The side brush of a cleaning robot is driven by a flat two-stage gearbox under its floor, and this is the open-topped housing, needed 300,000 times a year. Datum is the motor's axis at the plane where a lid closes the top, x along the shafts: the motor's pinion ends 3.8 mm down; a 2 mm idler pin at x 16.5 reaches 10.5 mm down and carries a gear 28.7 mm across; and at x 33 the output gear, 28.7 mm across with its lower face 7.4 mm down, has a 7 mm acetal shaft that leaves downward at 330 rpm and 0.09 N m peak. The brush starts 12.2 mm down, a cover with a 12.8 mm hole round the shaft lies 11.9 mm down and leaves radii of 13.6, 17.3 and 17.3 mm about the three axes and 3.6 mm about each screw, and 2.2 mm screws pass up at (5, −14.4) and (10, 16.2) into the robot's floor.

Height is short, so the housing's floor is only 1.4 mm thick, 8 mm below the lid, and gets depth only where a shaft needs it. Under the idler a small boss lets the pin sit 2.9 mm deep in a blind seat. Under the output a boss of 11.2 mm diameter reaches down to the cover's hole and gives the shaft a bearing 4.3 mm long, bored 7.1 mm.

The shaft's surface moves at only 0.12 m/s, so acetal can run directly in glass-filled nylon without a bush. The same material holds the shaft centres.

The walls follow the two large gears with about 0.6 mm of air. A stud below the motor's pinion ends 0.7 mm short of it, so the pinion can't slip off its shaft. Two ears take the long screws that clamp housing and lid to the robot. Everything draws up or down from an injection mould parted at the floor.

The model, in CadQuery:

```python
"""Side case. Z points up from the underside of its floor, 9.4 below the brief's datum."""

import math
import cadquery as cq

DRAFT, STEEP = 1.0, 0.6
CLEAR = {2.2: 2.5, 2.9: 3.2}
SNUG = 0.04
SIDE_PIN = (2, 11.8, -1.1)
SIDE_STAGES = [(0.5, 10, 56), (0.5, 10, 56)]
SIDE_DEPTH = 9.4
SIDE_EARS = [(5, -14.4), (10, 16.2)]


def polar(r, angle, x=0.0, y=0.0):
    return x + r * math.cos(math.radians(angle)), y + r * math.sin(math.radians(angle))


def centres(stages):
    """Distance of each shaft of a straight gear train from its motor."""
    return [sum(m * (a + b) / 2 for m, a, b in stages[:k]) for k in range(len(stages) + 1)]


SIDE_SHAFTS = centres(SIDE_STAGES)
SIDE_CIRCLES = [(0, 0, 12.8), (SIDE_SHAFTS[1], 0, 16.5), (SIDE_SHAFTS[2], 0, 16.5), (SIDE_SHAFTS[1], 0, 16.5)]


def level(z):
    return cq.Workplane("XY", origin=(0, 0, z))


def wrap(*circles, z=0.0, grow=0.0):
    """The outline of a band round circles (x, y, r), taken anticlockwise."""
    circles = [(x, y, r + grow) for x, y, r in circles]
    pairs = list(zip(circles, circles[1:] + circles[:1]))
    normals = [math.degrees(math.atan2(b[1] - a[1], b[0] - a[0]) - math.acos((a[2] - b[2]) / math.dist(a[:2], b[:2]))) for a, b in pairs]
    x, y, r = circles[0]
    outline = level(z).moveTo(*polar(r, normals[-1], x, y))
    for k, (a, b) in enumerate(pairs):
        sweep = (normals[k] - normals[k - 1]) % 360
        outline = outline.threePointArc(
            polar(a[2], normals[k - 1] + sweep / 2, *a[:2]),
            polar(a[2], normals[k], *a[:2]),
        )
        if k < len(pairs) - 1:
            outline = outline.lineTo(*polar(b[2], normals[k], *b[:2]))
    return outline.close()


wall = floor = 1.4
out = SIDE_SHAFTS[2]
pin, _, foot = SIDE_PIN
seat = (SIDE_SHAFTS[1], 0)

# An open gear case: floor and rim.
case = wrap(*SIDE_CIRCLES).extrude(SIDE_DEPTH, taper=STEEP)
case = case.cut(wrap(*SIDE_CIRCLES, z=floor, grow=-wall - 0.15).extrude(SIDE_DEPTH - floor, taper=-STEEP))

for ear in SIDE_EARS:
    case = case.union(level(0).moveTo(*ear).circle(2.7).extrude(SIDE_DEPTH, taper=STEEP))
for ear in SIDE_EARS:
    case = case.cut(level(0).moveTo(*ear).circle(CLEAR[2.2] / 2).extrude(SIDE_DEPTH, taper=-STEEP))

# Blind seat; the lid holds the pin's other end, and the robot's floor above shuts it in.
case = (
    case.union(level(floor).moveTo(*seat).circle(pin / 2 + 1.5).extrude(0.4))
    .union(level(0).moveTo(*seat).circle(pin / 2 + 1.5).extrude(foot - 1))
    .cut(level(foot).moveTo(*seat).circle((pin + SNUG) / 2).extrude(floor + 0.4 - foot))
)

# A stud keeps the motor's pinion on its shaft.
case = case.union(level(floor).circle(1.3).extrude(3.5, taper=DRAFT))

case = (
    case.union(level(0).moveTo(out, 0).circle(5.6).extrude(-2.5))
    .union(level(floor).moveTo(out, 0).circle(5.6).extrude(0.4))
    .cut(level(-2.5).moveTo(out, 0).circle(3.55).extrude(4.3, taper=-STEEP))
)

result = case
```
